- Carries the autopilot, radio, backup battery and distribution board in a drone's nose; 40 a year.
- Datum: midway between the two front supports; x to the left, y aft.
- Supports, each with an M4 thread: x = ±100, at y = 0 and y = 125. A post for an upper deck stands over each one.
- Board: M3 at x = ±55, y = 49 and 123, held 6.5 mm above the floor.
- Autopilot (90 g): M3 at x = ±47, y = 17.
- Radio (70 g): M3 at x = -85, y = 22 and 102.
- Backup battery (200 g): M3 at x = 85, y = 20 and 104.
- Room: 250 mm wide, from y = -14 to y = 160.
- All units are fitted from above, on the bench. Landings reach 5 g.

The deck posts stand right over the supports, so the upper deck's weight never bends this floor. What is left is light: the heaviest unit pulls 0.2 x 9.81 x 5 = 10 N in a hard landing.

A flat plate of 1.5 mm 5052-H32 is enough, 216 x 140 mm with 6 mm corners. It is laser-cut and needs no folds. The alloy is soft enough for clinched hardware. The six unit holes are 4.2 mm, for M3 clinch nuts pressed in from below, so nobody has to hold a nut. The four board holes, also 4.2 mm, take pressed standoffs. The support holes are 4.5 mm, clear of M4.

A 92 x 60 mm window under the board saves 22 g. It stays inside the four standoffs.

The model, in OpenSCAD:

```openscad
// Avionics floor. The origin lies at the wing's leading edge, 154 mm aft of the brief's datum; z = 0 is the floor's underside.

$fn = 96;
eps = 0.1;

X = [1, 0];
Y = [0, 1];
SIDES = [1, -1];  // left, right
CLEAR_4 = 4.5;
CLINCH_3_HOLE = 4.2;
LOWER_X = 100;
FLOOR_T = 1.5;
FLOOR_SIZE = [216, 140];
FLOOR_Y = -92;
POST_YS = [-154, -29];
BOARD_Y = -68;
BOARD_SCREWS = [110, 74];
STANDOFF_D = 4.2;
UNIT_LUG = 5;

// length, origin, along
FLOOR_UNITS = [
    [84, [0, -137], X],       // Autopilot
    [70, [-85, FLOOR_Y], Y],  // Radio
    [74, [85, FLOOR_Y], Y],   // Backup battery
];

function corners(width, length) =
    [for (i = [1, -1], j = [-1, 1]) [i * width / 2, j * length / 2]];

function unit_lugs(unit) =
    [for (end = [-1, 1]) unit[1] + end * (unit[0] / 2 + UNIT_LUG) * unit[2]];

POSTS = [for (y = POST_YS, side = SIDES) [side * LOWER_X, y]];
BOARD_POSTS = [for (p = corners(BOARD_SCREWS[0], BOARD_SCREWS[1])) [p[0], BOARD_Y + p[1]]];
lugs = [for (unit = FLOOR_UNITS, lug = unit_lugs(unit)) lug];

module rounded_rectangle(size, r) {
    offset(r = r)
        square([size[0] - 2 * r, size[1] - 2 * r], center = true);
}

module holes(points, d) {
    for (p = points)
        translate([p[0], p[1], -eps])
            cylinder(d = d, h = FLOOR_T + 2 * eps);
}

module floor_plate() {
    difference() {
        translate([0, FLOOR_Y, 0])
            linear_extrude(height = FLOOR_T)
                rounded_rectangle(FLOOR_SIZE, 6);

        translate([0, BOARD_Y, -eps])
            linear_extrude(height = FLOOR_T + 2 * eps)
                rounded_rectangle([92, 60], 8);

        holes(POSTS, CLEAR_4);
        holes(BOARD_POSTS, STANDOFF_D);
        holes(lugs, CLINCH_3_HOLE);
    }
}

floor_plate();
```
